Four drive housings on a gantry have a window through which a key reaches the coupling's clamp screws. Cover the window, so that hands stay off a coupling turning at up to 1,500 rpm, while a fitter can still see it. One part should suit both kinds of housing; 80 a year.

Datum: foot of the housing, middle of the window's side.
- Both kinds: two M4 threads at ±14, 6 mm up.
- Three housings: flat face 70 wide, window 40 wide from 21 to 91 up. A flange juts out from 96 up.
- One housing: a 76 mm round body between 92 mm square flanges. It is flat only below 12 and above 91. Window 34 wide, from 19 to 85 up. A 9 mm key hole at (14, 102) must stay open.

Clear polycarbonate shows the coupling and does not shatter. A flat pane, 2 mm thick, is laser cut, which browns its edges, and needs no tooling.

The height is squeezed from both sides. The pane must reach past 91 mm, to cover the taller window and to touch the round housing's upper flange, and must end below 96, under the jutting flange. At 94 mm it does both, and the key hole, whose edge is at 97.5, stays free. The width of 50 mm overlaps the wider window by 5 mm a side.

Two 4.5 mm holes at the foot use the threads given; the upper end simply rests.

On the round housing the pane shields the window only from the front. At its edges it stands about 17 mm off the curved body, enough for a finger. That housing needs side shields, or a place out of reach.

CAD program (build123d, mm):

```python
"""Coupling guard, drawn lying flat: y runs up the housing from its foot, and z (UP) points out from the window."""

from build123d import *

UP = (0, 0, 1)
RIGHT = (1, 0, 0)
BACK = (0, 1, 0)
BOTH = (-1, 1)
CLEAR = {3: 3.4, 4: 4.5, 5: 5.5, 6: 6.6, 8: 9, 10: 11}
PANE, PANE_SCREWS = (50, 94, 2), [(s * 14, 6) for s in BOTH]  # the clear guard over a coupling's window


def at(point=(0, 0, 0), way=UP, x=None):
    """The place whose z runs along way."""
    return Plane(origin=point, x_dir=x or (BACK if abs(way[0]) > 0.9 else RIGHT), z_dir=way).location


def level(spots, z):
    return [(x, y, z) for x, y in spots]


def slab(width, depth, radius, z0, z1, plane=Plane.XY, mode=Mode.ADD):
    with BuildSketch(plane.offset(z0)) as outline:
        RectangleRounded(width, depth, radius)
    extrude(outline.sketch, amount=z1 - z0, mode=mode)


def drill(points, way, d, depth):
    """Holes from the face that looks along way."""
    with Locations(*[at(p, way) for p in points]):
        Cylinder(d / 2, depth, align=(Align.CENTER, Align.CENTER, Align.MAX), mode=Mode.SUBTRACT)


width, height, t = PANE
with BuildPart() as pane:
    slab(width, height, 4, 0, t, Plane((0, height / 2, 0)))
    drill(level(PANE_SCREWS, t), UP, CLEAR[4], t)

result = pane.part
```
